- Body of a robot's wrist joint: holds the drive and joins it to a link square to its axis.
- Datum: where the joint's axis (z) and the link's axis (x) cross, in mm.
- Link: 67.9 spigot, 10 long, shoulder at x 51, eight radial M3 threads 5 from it.
- Motor unit: 56.9 pilot from z 14.5 to 20.5, then a 70 flange; eight M3 screws on a 64 circle clamp it with the reducer, 70 across, ahead of it.
- The output's 76 collar turns from z 48. A rubber lip, 74.8 bore, rubs at z 44.3 to 44.9.
- Circuit board, 66 across, at z −43.6, with four notches of radius 6, centred on a 66 circle in line with the cover's screws. The end cover meets the housing at z −52, with four M3 on a 64 circle.
- Peak torque 28 N m; IP54.
- 150 a year.

The joint needs a T: an 80 mm barrel for the drive and a 76 mm port for the link. Milling that from solid would turn most of the block into chips, so it is sand cast in A356 on one core, with a 4 mm wall round the barrel. The three ends are then milled.

Inside, the barrel is 72 mm wide, which passes both reducer and board. One ring, 6 mm thick, carries the drive. Its 57 mm bore centres the motor unit, and its face at z 20.5 takes the flange. Eight M3 threads go right through it; at 28 N m each sees 28 / (8 × 0.032) = 109 N.

The barrel ends at z 47, 1 mm short of the turning collar. Its last 3 mm are machined to 75.8 mm, so the lip runs on a true surface. Four cast bosses at the back hold the cover's threads; they leave 57 mm between them, and the board's notches clear them by 1.5 mm. A 3 mm fillet blends port and barrel.

The model, in build123d:

```python
"""Small housing."""

from math import acos, atan2, cos, degrees, hypot, radians, sin, tan
from types import SimpleNamespace
from build123d import *

PITCH = {2: 0.4, 3: 0.5, 4: 0.7, 5: 0.8, 6: 1.0, 8: 1.25, 10: 1.5}
CLEAR = {3: 3.4, 4: 4.5, 5: 5.5, 6: 6.6, 8: 9.0, 10: 11.0}
BEARINGS = {"6205": (25, 52, 15, 33.6), "6202": (15, 35, 11, 21.4), "6805": (25, 37, 7, 28.8),
            "6803": (17, 26, 5, 19.9), "6802": (15, 24, 5, 17.9), "689": (9, 17, 5, 11.5)}  # bore, outside, width, inner ring
LEAD = 0.5  # lead-in chamfer of bores, pilots and shaft ends
PCB_T = 1.6
LARGE = SimpleNamespace(
    name="Large", r=60, port=72, face=66, rear=-60, end=-73, spigot=12, spigot_r=53, m=4, count=8, radial=12,
    seat=24, ring=8, ring_r=46, flange=4, plate=3, bolt_r=51, bolts=12, bolt=40, boss_r=4,
    gear_r=55, gear_ring=24, gear_l=38, out_r=43, out_bolt_r=38.5, out_bolts=16, out_bolt=12, flex_r=30,
    sleeve_r=43, mouth_r=42, stator_r=40, gap_r=24, stack=(-10, 22), coil=5, floor=-16, back=-25,
    bearing="6805", washer_t=0.5, waves=4, preload=140, seal=(25, 32, 4), snout_r=22, shaft_r=12, flat=11.2, code_seat=11, bore_r=9.5, magnet_r=16, shaft_end=58, puller_m=3,
    tube_r=9, tube_bore=7.5, tube_seal=(18, 26, 4), tail_bearing="6803", tail_r=16, dish_r=31, collar_r=16, collar_bolt_r=12.5,
    stud_r=36, brake_r=31, brake_l=15, ear_t=3, code_r=22, reader_r=32, board_r=52, hole_r=12, lead_r=35.5, lead=4, harness=6, lift=4.5,
    leads={"port": (40.5, 26, 90), "motor": (-24, 41, 180), "brake": (-14, -48, 270), "encoders": (14, -48, 270)},
    micro_fit={"axis": 10, "port": 10, "motor": 6, "wrist": 4}, rated=140, peak=190)
SMALL = SimpleNamespace(
    name="Small", r=40, port=51, face=51, rear=-52, end=-64, spigot=10, spigot_r=34, m=3, count=8, radial=10,
    seat=20.5, ring=6, ring_r=28.5, flange=3, plate=2.5, bolt_r=32, bolts=8, bolt=30, boss_r=3.5,
    gear_r=35, gear_ring=16, gear_l=28, out_r=26, out_bolt_r=22, out_bolts=8, out_bolt=10, flex_r=17,
    sleeve_r=27.5, mouth_r=26, stator_r=25, gap_r=15, stack=(0.5, 16.5), coil=3.5, floor=-4, back=-11,
    bearing="6802", washer_t=0.3, waves=3, preload=45, seal=(15, 21, 3), snout_r=14.5, shaft_r=7.25, flat=6.6, code_seat=6.5, bore_r=5.5, magnet_r=10, shaft_end=45, puller_m=2,
    tube_r=5, tube_bore=3.5, tube_seal=(10, 17, 3), tail_bearing="689", tail_r=12, dish_r=16, collar_r=11, collar_bolt_r=8,
    stud_r=22, brake_r=18.5, brake_l=15, ear_t=3, code_r=16, reader_r=18.5, board_r=33, hole_r=7, lead_r=21.5, lead=3, harness=3.5, lift=3.8,
    leads={"port": (25.5, 15.5, 90), "motor": (-16, 26.5, 180), "brake": (-30, -12, 180), "encoders": (11, -29, 270)},
    micro_fit={"axis": 4, "port": 4}, rated=13, peak=28)
CAST_WALL = 4
BLEND = 3
BAND_T = 2
COLLAR = 3
RUN_GAP = 1
BOSS_L = 12
STUD_LONG = 20
STUD_LOW = 6
TAIL_T = 2
TAIL_HUB = 6.3
ROTOR_FLOAT = 0.2
SEAL_AHEAD = 1.7
FLANGE_WEB = 4
READ_GAP = 0.6
CODE_T = 3
CODE_CLEAR = 0.5
SIGNAL_LEAD = 2
for j in (LARGE, SMALL):
    j.port_r, j.room_r, j.port_room = j.r - BAND_T, j.r - CAST_WALL, j.spigot_r - 1.5
    j.nose = j.face - COLLAR - RUN_GAP
    j.journal_r, j.bearing_r, j.bearing_w = BEARINGS[j.bearing][0] / 2, BEARINGS[j.bearing][1] / 2, BEARINGS[j.bearing][2]
    j.front_bearing, j.washer_h = j.seat + j.flange, j.washer_t + ROTOR_FLOAT
    j.seal_face = j.front_bearing + j.bearing_w + SEAL_AHEAD + j.seal[2]
    j.hub = j.seal_face + 0.8
    j.gear_back = j.front_bearing + j.plate
    j.gear_face = j.gear_back + j.gear_l
    j.wave_face = j.gear_face - 5
    j.dish, j.flange_face = j.gear_face + FLANGE_WEB, j.face + j.spigot
    j.reader = j.back - j.ear_t - STUD_LONG
    j.tail, j.tube_end = j.reader + READ_GAP, j.reader - PCB_T - TAIL_HUB
    j.tube_seat, j.tube_stop = BEARINGS[j.tail_bearing][0] / 2, j.tail + CODE_T
    j.shaft_tail, j.shaft_stop = j.tube_stop + CODE_CLEAR, j.back - j.brake_l - CODE_CLEAR
    j.board = j.reader - PCB_T - TAIL_T - STUD_LOW
    j.mouth = 3.4 * j.harness + 2
    j.lead_d = {"port": j.harness, "motor": j.lead, "brake": SIGNAL_LEAD, "encoders": SIGNAL_LEAD}
DOWN = (Align.CENTER, Align.CENTER, Align.MAX)
FLIP = Rot(180, 0, 0)


def polar(r, angle):
    return r * cos(radians(angle)), r * sin(radians(angle))


def outline(*corners, on=Plane.XY):
    """A face through corners (u, v); a third value rounds the corner, or chamfers it if negative."""
    points, edges, ends = [Vector(c[0], c[1]) for c in corners], [], []
    for k, corner in enumerate(corners):
        p, size = points[k], corner[2] if len(corner) > 2 else 0
        a, b = (points[k - 1] - p).normalized(), (points[(k + 1) % len(points)] - p).normalized()
        half = radians(a.get_angle(b)) / 2
        leg = size / tan(half) if size > 0 else -size
        ends.append((p + a * leg, p + b * leg))
        if size > 0:
            edges.append(Edge.make_three_point_arc(p + a * leg, p + (a + b).normalized() * (size / sin(half) - size), p + b * leg))
        elif size < 0:
            edges.append(Edge.make_line(*ends[-1]))
    edges += [Edge.make_line(ends[k - 1][1], ends[k][0]) for k in range(len(ends)) if (ends[k - 1][1] - ends[k][0]).length > 1e-6]
    face = Face(Wire(edges))
    return on * (face if face.normal_at().Z > 0 else -face)


def section(*corners):
    """Half the section (r, z) of a round piece."""
    return outline(*corners, on=Plane.XZ)


def sleeve(r0, r1, z0, z1):
    return section((r0, z0), (r1, z0), (r1, z1), (r0, z1))


def belt(*wheels, on=Plane.XY):
    """The face inside a band that runs anticlockwise round wheels (u, v, r); a negative r presses on it from outside."""
    runs = []
    for (u0, v0, r0), (u1, v1, r1) in zip(wheels, wheels[1:] + wheels[:1]):
        out = degrees(atan2(v1 - v0, u1 - u0) - acos((r0 - r1) / hypot(u1 - u0, v1 - v0)))
        runs.append((Vector(u0, v0) + polar(r0, out), Vector(u1, v1) + polar(r1, out)))
    arcs = [Edge.make_tangent_arc(b, b - a, c) for (a, b), (c, _) in zip(runs, runs[1:] + runs[:1])]
    return on * Face(Wire([Edge.make_line(*run) for run in runs] + arcs))


def circle(r, count, z=0, start=0):
    return [Rot(0, 0, start + 360 * k / count) * Pos(r, 0, z) for k in range(count)]


def radial(r, count, z, start):
    """Places round a barrel, facing outward."""
    return [p * Rot(0, 90, 0) for p in circle(r, count, z, start)]


def sink(places, *corners):
    """Cuts a hole of this section at each place."""
    tool = Solid.revolve(section(*corners), 360, Axis.Z)
    add([p * tool for p in places], mode=Mode.SUBTRACT)


def drill(places, d, depth):
    with Locations(*places):
        Cylinder(d / 2, depth, align=DOWN, mode=Mode.SUBTRACT)


def tap(places, m, depth):
    """A blind thread, drilled three pitches deeper."""
    r, foot = (m - PITCH[m]) / 2, -depth - 3 * PITCH[m]
    sink(places, (0, 0), (m / 2, 0), (m / 2, -depth), (r, -depth), (r, foot), (0, foot - r * tan(radians(20))))


def countersink(places, m, depth):
    """For an ISO 10642 head whose top lies at the place."""
    head, r = 1.12 * m, CLEAR[m] / 2
    sink(places, (0, 1), (head + 1, 1), (r, r - head), (r, -depth), (0, -depth))


PORT = Plane((0, 0, 0), (0, 0, 1), (1, 0, 0))  # z along a joint's port


def port_screws(j, z, r=None):
    """The radial screws of a coupling, z along it."""
    return radial(j.port_r - 0.3 if r is None else r, j.count, z, 180 / j.count)


def port_holes(j, place=Location()):
    """Bore and screw holes of a port whose face lies at the place and looks along its +z."""
    sink([place], (0, 0), (j.spigot_r + LEAD, 0), (j.spigot_r, -LEAD), (j.spigot_r, -j.spigot - 0.5), (0, -j.spigot - 0.5))
    countersink([place * p for p in port_screws(j, -j.spigot / 2)], j.m, j.port_r - j.spigot_r + 1)


def gear_bolts(j, z):
    return circle(j.bolt_r, j.bolts, z, 180 / j.bolts)


def cap_screws(j, z):
    return [p * FLIP for p in circle(j.bolt_r, 4, z, 45)]


def housing_body(j, stock=0):
    """The outside of a joint housing, with stock on its three ends."""
    with BuildPart() as body:
        revolve(sleeve(0, j.r, j.rear - stock, j.nose + stock), Axis.Z)
        with BuildSketch(PORT):
            Circle(j.port_r)
        extrude(amount=j.port + stock)
        fillet(edges().filter_by(GeomType.BSPLINE), BLEND)
    return body.part


def housing_room(j, stock=0, past=1):
    """Its inside, less stock where it is machined; it runs past the three ends."""
    front, rear, ring_r = j.nose + past, j.rear - past, j.ring_r - stock
    with BuildPart() as room:
        revolve(sleeve(0, j.room_r, rear, j.seat), Axis.Z)
        revolve(sleeve(0, j.room_r - stock, j.seat, front), Axis.Z)
        with BuildSketch(PORT):
            Circle(j.port_room)
        extrude(amount=j.port + past)
        revolve(sleeve(ring_r, j.room_r, j.seat - j.ring, j.seat + stock), Axis.Z, mode=Mode.SUBTRACT)
        for place in circle(j.bolt_r, 4, rear, 45):
            extrude(belt((0, 0, j.boss_r), (j.boss_r + 3, 0, j.boss_r + 2), on=Plane(place)), BOSS_L + past, mode=Mode.SUBTRACT)
    return room.part


j = SMALL

body, room = housing_body(j), housing_room(j)
with BuildPart() as housing:
    add(body)
    add(room, mode=Mode.SUBTRACT)
    revolve(sleeve(j.port_r - 0.1, j.r + 1, j.nose - 3, j.nose), Axis.Z, mode=Mode.SUBTRACT)
    port_holes(j, PORT.offset(j.port).location)
    drill(gear_bolts(j, j.seat), j.m, j.ring)
    tap(cap_screws(j, j.rear), 3, 8.5)

result = housing.part
```
